If a tunnel rover dies, it is dragged out backward by the cord in its cable. The cord needs an anchor at the middle of the rear axle tube. Positions are from the tube's axis.

- The tube is 60 mm across, in weldable aluminium.
- A 5 mm hole in its rear, at the middle and level with the axis, vents the weld into the tube. The tube must stay dry inside, so the anchor covers this hole and is welded all round.
- Screw heads, 13 mm across, stand in 14 mm spot faces on its rear at 23 mm left and right of the middle.
- The cord's eye lies round an upright steel spacer, 8 mm across and 25 mm long, 5 mm below the axis. An M5 × 40 cap screw passes through the spacer and is tightened onto it.
- Cable ties also go round the spacer: leave 5 mm free in front of it.
- Pull: 200 N, mostly straight back.
- Stay above the tube's underside, which sets the ground clearance.
- Wet mud; one a year.

The pull has to spread into a thin tube, so the anchor is a saddle rather than a lug. Its profile is milled from 6061-T6 plate and welded on. It follows the tube from 17 mm below the axis to the crown, an arc of 65 mm, so each side has that length of weld. There it ends in a square face 4 mm high.

The weld has to close round the vent hole, so the profile goes no further. A tongue reaching 24 mm forward would end 12 mm above the tube, and no torch would get to the seam across the crown; water could creep in there to the vent hole and into the tube. A 3 mm weld across the square face joins the two sides at the crown, and another under the saddle joins them at its lower end.

The width is 26 mm. The spot faces leave 32 mm between them, so the weld has 3 mm a side.

At the rear a jaw 25.1 mm high takes the 25 mm spacer. The screw passes freely through the upper lug, 6.9 mm thick, and threads into the lower one, 8 mm thick; tightening it closes the 0.1 mm and clamps the spacer. The screw stands 47 mm behind the axis, which leaves 7 mm in front of the spacer for eye and ties. The jaw's inner corners keep the cutter's 4.5 mm radius.

CAD program (OpenSCAD, mm):

```openscad
// Tow bracket.

$fn = 96;

CLEAR = 5.5;  // M5 clearance
TAP = 5;  // M5 tapped
CORNER_R = 4.5;  // milled inside corners
TUBE_D = 60;
TOW_W = 26;
TOW_X = -53;
TOW_WEB_X = -36;
TOW_JAW = [-9, 16.1];
TOW_Z = [-17, 23];
TOW_PIN_X = -47;
TOW_TOP = 34;  // leaves a square face 4 high at the tube's crown, for the weld across it
eps = 0.01;

function unit(v) = v / norm(v);
function xy(c) = [c[0], c[1]];

// Points of the arc that rounds corner c between its neighbours p and n.
function arc(p, c, n, r) =
    let (
        a = unit(p - c),
        b = unit(n - c),
        half = acos(a * b) / 2,
        centre = c + unit(a + b) * r / sin(half),
        from = c + a * r / tan(half) - centre,
        start = atan2(from[1], from[0]),
        turn = (a[1] * b[0] - a[0] * b[1] > 0 ? 1 : -1) * (180 - 2 * half),
        steps = ceil($fn * abs(turn) / 360)
    )
    [for (i = [0:steps]) centre + r * [cos(start + turn * i / steps), sin(start + turn * i / steps)]];

// A polygon from [u, v] or [u, v, corner radius].
module rounded_polygon(corners) {
    count = len(corners);
    polygon([
        for (i = [0:count - 1])
            let (c = corners[i])
            each len(c) > 2
                ? arc(xy(corners[(i + count - 1) % count]), xy(c), xy(corners[(i + 1) % count]), c[2])
                : [c]
    ]);
}

module tow_outline() {
    difference() {
        rounded_polygon([
            [0, TOW_TOP],
            [-18, TOW_TOP, 20],
            [TOW_WEB_X, TOW_Z[1], 10],
            [TOW_X, TOW_Z[1], 2],
            [TOW_X, TOW_JAW[1]],
            [TOW_WEB_X, TOW_JAW[1], CORNER_R],
            [TOW_WEB_X, TOW_JAW[0], CORNER_R],
            [TOW_X, TOW_JAW[0]],
            [TOW_X, TOW_Z[0], 2],
            [0, TOW_Z[0]]
        ]);
        circle(d = TUBE_D, $fn = 192);
    }
}

module tow_holes() {
    translate([TOW_PIN_X, 0, TOW_JAW[1] - eps])
        cylinder(d = CLEAR, h = TOW_Z[1] - TOW_JAW[1] + 2 * eps);
    translate([TOW_PIN_X, 0, TOW_Z[0] - eps])
        cylinder(d = TAP, h = TOW_JAW[0] - TOW_Z[0] + 2 * eps);
}

difference() {
    rotate([90, 0, 0])
        linear_extrude(height = TOW_W, center = true)
            tow_outline();
    tow_holes();
}
```
